Dealers want to mark our slide as their own, so each one leaves us with two blank labels, 2,000 a year in all. The same label should suit both places.

The first is the slide's end plate, 42 wide and 56.5 high. A 17.6 mm opening for the screw's bearing is centred 43 above the bottom, and the label must close it against dust. Two sunk screw heads reach up to height 15 and stay uncovered. A turning cap lies 0.3 behind the plate's face.

The second is the top of the motor: a flat 33 wide and 50 long, which can reach 80 °C in use.

Expect a dry workshop at 5 to 40 °C, oily fingers, and removal now and then to reach the screw behind it.

Both places take a rectangle of 40 x 30 mm. On the end plate it lies with the long side across, 1 mm in from each edge. On the motor it lies lengthwise, within the 33 mm flat.

With its middle 40.5 above the plate's bottom, it spans 25.5 to 55.5. That covers the bearing opening with 3.7 mm to stick on above it, and stays clear of the screw heads.

I use white self-adhesive PET film, 0.1 thick, which stands oil and spans the opening without support. It should not be pressed there, as the cap turns 0.3 behind. The film's adhesive is an acrylic rated for at least 100 °C, as the motor gets hot. The outline is cut on a steel-rule die, and 2 mm corner radii make it less likely to lift.

The model, in build123d:

```python
"""Label."""

from build123d import *

LABEL_L, LABEL_W, LABEL_R, LABEL_T = 40, 30, 2, 0.1

with BuildPart() as label:
    with BuildSketch():
        RectangleRounded(LABEL_L, LABEL_W, LABEL_R)
    extrude(amount=LABEL_T)

result = label.part
```
